Carrier of a robot tool changer's gripper half, used indoors; 1,200 a year. Datum: axis and upper face, angles from +x.
- Robot half above: flat rim from 90.5 mm across outward; inside it, twelve screw heads 2.1 high, 54 circle, from 13.5°.
- Locking spigot, 43.8 across, seated 2.5 below datum: 15.98 x 3 pilot, four M5, 25 circle, from 0°. It pulls upward with 3,800 N.
- Two guide bushes, 6.62 x 6, radius 49.5, at 45° and 225°; pins reach 9.2 deep.
- Eight air lines, 8 bar, 4 mm² open: seals at radius 49.7, ±5.5°, ±16.5° and opposite; M5 fittings sideways, studs 4 long.
- Gripper below: six M5 from 0°, two 5 mm dowels at ±90°, 69 circle.
- Stand pins: four M5, 5.7 down, x ±27.3, on faces 82.6 apart.
- Signal block: two M3 at x ±8, y −54, ledge 4.5 below datum.
- Robot flange's four screws, above: a key reaches them through the spigot's 5.5 mm holes, 28.2 circle, from 45°.
- Sensor: M3 in the robot half, radius 49.5, at 315°, to be left clear.
- Thickness 12 at most.

The plate carries 3,800 N from its centre to its rim and is full of holes from three directions. It is milled from 7075-T6, for strength at low mass, and hard anodised against wear where the faces meet.

At 9.5 mm thick, an M5 port on the middle plane keeps 2.25 mm of metal above and below its thread. A recess 91 mm across and 2.5 deep leaves rim and lug to touch; 6 mm holes give the screw heads more room. The recess forms the spigot's seat, with 7 mm left below for the M5 threads.

A vertical air riser under the seal would be partly covered by the fitting's stud. The risers are therefore 2.8 mm and lean 10° inward, which leaves about 4.7 mm² open.

Corner notches form the faces for the stand pins, and a 4.5 mm thick lug carries the signal block. Four key holes, a sensor hole and spare M3 and edge holes complete the plate.

The part in CadQuery (millimetres):

```python
"""Tool plate."""

from math import cos, radians, sin, tan
import cadquery as cq

RADIUS, FLAT_Y = 54, 49
LUG_W, LUG_Y = 30, 58.3
LABEL_ANGLE, LABEL_R = 320, 53.4
PITCH = {2: 0.4, 2.5: 0.45, 3: 0.5, 5: 0.8}
GUIDE_R, GUIDE_ANGLES = 49.5, (225, 45)  # round pin, diamond pin
SENSOR_ANGLE = 315  # an M3 in the master faces a clearance hole in the tool plate
RING_SCREW_R, RING_SCREW_ANGLES = 27, [13.5 + 30 * k for k in range(12)]
LINE_ANGLES = [side + 11 * k for side in (0, 180) for k in (-1.5, -0.5, 0.5, 1.5)]
PORT_M, PORT_TAP, PORT_DRILL = 5, 5, 6.5  # M5 x 0.8 ports for push-in fittings
LINE_SEAT_D, LINE_SEAT_R = 10, 53.7
RISER_LEAN = 10
TOOL_RISER_R, TOOL_RISER_D = 49.5, 2.8  # leaves about 4.7 mm² open beside the fitting's 4 mm stud
ROOT_R = 0.6  # fillet between the spigot's pilot and shoulder, cleared by the pilot hole's chamfer
FLANGE_ANGLES = (45, 135, 225, 315)
DOWEL_D = 5
GUIDE_BUSH_D, GUIDE_BUSH_L, GUIDE_BUSH_HOLE = 6.6, 6, 6.2  # black, flush, and pressed down to the end of the reaming
PLATE_T, RECESS_D, RECESS_H = 9.5, 91, 2.5
NOTCH_X, NOTCH_Y = 22.5, 41.3
HEAD_HOLE_D, SENSOR_HOLE_D = 6, 6.6
TOOL_R, TOOL_ANGLES, TOOL_DOWEL_ANGLES = 34.5, range(0, 360, 60), (90, 270)
SMALL_R, SMALL_ANGLES = 30, (31, 149, 211, 329)
EDGE_R, EDGE_ANGLES, EDGE_D = 46, (28.5, 151.5, 208.5, 331.5), 4.5
PARK_X, PARK_Z, PARK_TAP, PARK_DRILL = 27.3, -5.7, 6, 7.5
SPIGOT_PILOT_D = 16
SPIGOT_SCREW_R = 12.5
SPIGOT_SCREW_ANGLES = range(0, 360, 90)
KEY_R, KEY_HOLE = 14.1, 5.5  # through floor and plate: a ball-end key reaches the robot flange's screws with the tool on
MODULE_Y = -77
TOOL_SETBACK = 0.5
LEDGE_Z = 4
MOUNT_X = 8
MOUNT_Y = 23
MOUNTS = [(x, MODULE_Y + MOUNT_Y) for x in (-MOUNT_X, MOUNT_X)]
TOOL_LUG_T = TOOL_SETBACK + LEDGE_Z
TOOL_RISERS = [
    cq.Location((0, 0, 0), (0, 0, 1), a)
    * cq.Location((TOOL_RISER_R, 0, 0), (0, 1, 0), RISER_LEAN)
    * cq.Location((0, 0, 1))
    for a in LINE_ANGLES
]
TOOL_RISER_L = 1 + PLATE_T / 2 / cos(radians(RISER_LEAN))


def polar(r, angle):
    return r * cos(radians(angle)), r * sin(radians(angle))


def above(r, angles):
    """Places on a circle of a face that looks up."""
    return [polar(r, a) for a in angles]


def rim(r, angles, z):
    """Places that look radially outward."""
    return [cq.Location((0, 0, 0), (0, 0, 1), a) * cq.Location((r, 0, z), (0, 1, 0), 90) for a in angles]


def bore(d, depth):
    """The tool for a hole with a drill's point."""
    tip = depth + d / 2 / tan(radians(70))
    return (
        cq.Workplane("XZ")
        .polyline([(0, 0), (d / 2, 0), (d / 2, -depth), (0, -tip)])
        .close()
        .revolve(360, (0, 0), (0, 1))
    )


def tapped(m, depth, drilled):
    return bore(m - PITCH[m], drilled).union(cq.Workplane("XY").circle(m / 2).extrude(-depth))


def port(seat_d):
    """An M5 air port under a flat seat."""
    seat = cq.Workplane("XY").circle(seat_d / 2).extrude(2)
    return tapped(PORT_M, PORT_TAP, PORT_DRILL).union(seat)


def park_places():
    """Tapped holes for the pins that hang the tool in its stand."""
    return [
        cq.Location((x, side * NOTCH_Y, PARK_Z), (1, 0, 0), -90 * side)
        for x in (-PARK_X, PARK_X)
        for side in (-1, 1)
    ]


# The disc with its two flats, the notches for the tool stand, and the module's lug
flats = cq.Workplane("XY").rect(2 * RADIUS + 2, 2 * FLAT_Y).extrude(-PLATE_T)
notches = (
    cq.Workplane("XY")
    .rarray(2 * NOTCH_X + RADIUS, 2 * NOTCH_Y + RADIUS, 2, 2)
    .rect(RADIUS, RADIUS)
    .extrude(-PLATE_T)
)
lug = cq.Workplane("XY").center(0, -LUG_Y / 2).rect(LUG_W, LUG_Y).extrude(-TOOL_LUG_T)

plate = (
    cq.Workplane("XY")
    .circle(RADIUS)
    .extrude(-PLATE_T)
    .intersect(flats)
    .cut(notches)
    .union(lug)
    .pushPoints([(0, 0)])
    .hole(RECESS_D, RECESS_H)
    .pushPoints([(0, 0)])
    .hole(SPIGOT_PILOT_D)
)
plate = (
    plate.edges("%CIRCLE")
    .edges(cq.selectors.RadiusNthSelector(0))
    .edges(">Z")
    .chamfer(ROOT_R + 0.1)
)

for d, r, angles in (
    (HEAD_HOLE_D, RING_SCREW_R, RING_SCREW_ANGLES),
    (GUIDE_BUSH_HOLE, GUIDE_R, GUIDE_ANGLES),
    (SENSOR_HOLE_D, GUIDE_R, [SENSOR_ANGLE]),
    (EDGE_D, EDGE_R, EDGE_ANGLES),
    (DOWEL_D, TOOL_R, TOOL_DOWEL_ANGLES),  # dowels for the gripper
    (5, TOOL_R, TOOL_ANGLES),  # M5 for the gripper
    (3, SMALL_R, SMALL_ANGLES),  # spare M3
    (5, SPIGOT_SCREW_R, SPIGOT_SCREW_ANGLES),  # M5 for the spigot
    (KEY_HOLE, KEY_R, FLANGE_ANGLES),
):
    plate = plate.pushPoints(above(r, angles)).hole(d)

plate = plate.pushPoints(above(GUIDE_R, GUIDE_ANGLES)).hole(GUIDE_BUSH_D, GUIDE_BUSH_L)
plate = plate.pushPoints(MOUNTS).hole(3)

label = cq.Workplane("XY").box(RADIUS, RADIUS, 2, centered=(True, True, False))
for tool, places in (
    (bore(TOOL_RISER_D, TOOL_RISER_L), TOOL_RISERS),
    (port(LINE_SEAT_D), rim(LINE_SEAT_R, LINE_ANGLES, -PLATE_T / 2)),
    (tapped(5, PARK_TAP, PARK_DRILL), park_places()),
    (label, rim(LABEL_R, [LABEL_ANGLE], 0)),
):
    for place in places:
        plate = plate.cut(cq.Workplane(obj=tool.val().moved(place)))

result = plate
```
